- This piece holds a motor's mounting plate at a fixed distance from the plate that hangs the drive under a conveyor arm.
- Datum: the motor axis. The two plates are parallel, square to the axis and 118 mm apart. Both are 220 mm wide, centred on it.
- The motor plate reaches 100 mm above and below the axis; the hanging plate reaches 90 mm below and 160 mm above.
- A chain runs between the plates and leaves forward and upward. Its case needs 80 mm behind the axis and 50 mm below it.
- Bolt heads stand on the motor plate at 58 mm either way from the axis.
- The arm's underside is 82 mm above the axis.
- Loads: a 15 kg motor overhung beyond its plate, and a chain pull of up to 480 N.
- 60 a year, indoors.

The chain needs the front and the top open, so the web can only close the back and the bottom. One folded L does both: 6 mm S235, laser-cut, bent once at 8 mm inside radius and welded to both plates.

The upright leg stands with its inner face 96 mm behind the axis, and the floor's upper face lies 78 mm below it. Both clear the chain case and the bolt heads. The leg stops 76 mm above the axis, 6 mm under the arm. The floor ends 90 mm ahead of the axis, so it stays inside the plates' edges and leaves room for a weld.

At the hanging plate the motor gives about 38 N m and the chain 480 N x 95 mm = 46 N m. Legs of 160 and 192 mm carry that bending at under 10 MPa. What matters is that the sprocket stays in line, and the depth of the L sees to that.

CAD program (CadQuery, mm):

```python
"""Cradle web. x counts forward from the motor axis, y upward from the hanging plate's top edge, 160 above that axis, and z from the motor plate to the hanging plate."""

import cadquery as cq

PLATE_T = 10
CAP_T = 6
ARM_BEAM = (60, 120, 4)
ARM_IN = 1240
ARM_V = -18
ARM_OUT = ARM_IN + ARM_BEAM[0]
ARM_UNDER = ARM_V - ARM_BEAM[1] / 2
MOTOR_FACE = 1172
CRADLE_W = 220
CRADLE_V = (-250, 0)
WEB_T = 8
WEB_TOP = ARM_UNDER - 6


def folded(line, t, r):
    """The section of a sheet folded once, down and then forward: the metal lies left of the line, and the bend has the inside radius r."""
    (x, top), (_, y), (end, _) = line
    return (
        cq.Workplane("XY")
        .moveTo(x, top)
        .lineTo(x, y + r + t)
        .tangentArcPoint((r + t, -(r + t)))
        .lineTo(end, y)
        .lineTo(end, y + t)
        .lineTo(x + t + r, y + t)
        .tangentArcPoint((-r, r))
        .lineTo(x + t, top)
        .close()
    )


WEB_L = ARM_OUT - MOTOR_FACE - PLATE_T
WEB_CORNER = (8 - CRADLE_W / 2, CRADLE_V[0] + 6)

web = folded([(WEB_CORNER[0], WEB_TOP), WEB_CORNER, (CRADLE_W / 2 - 20, WEB_CORNER[1])], CAP_T, WEB_T).extrude(WEB_L)

result = web
```
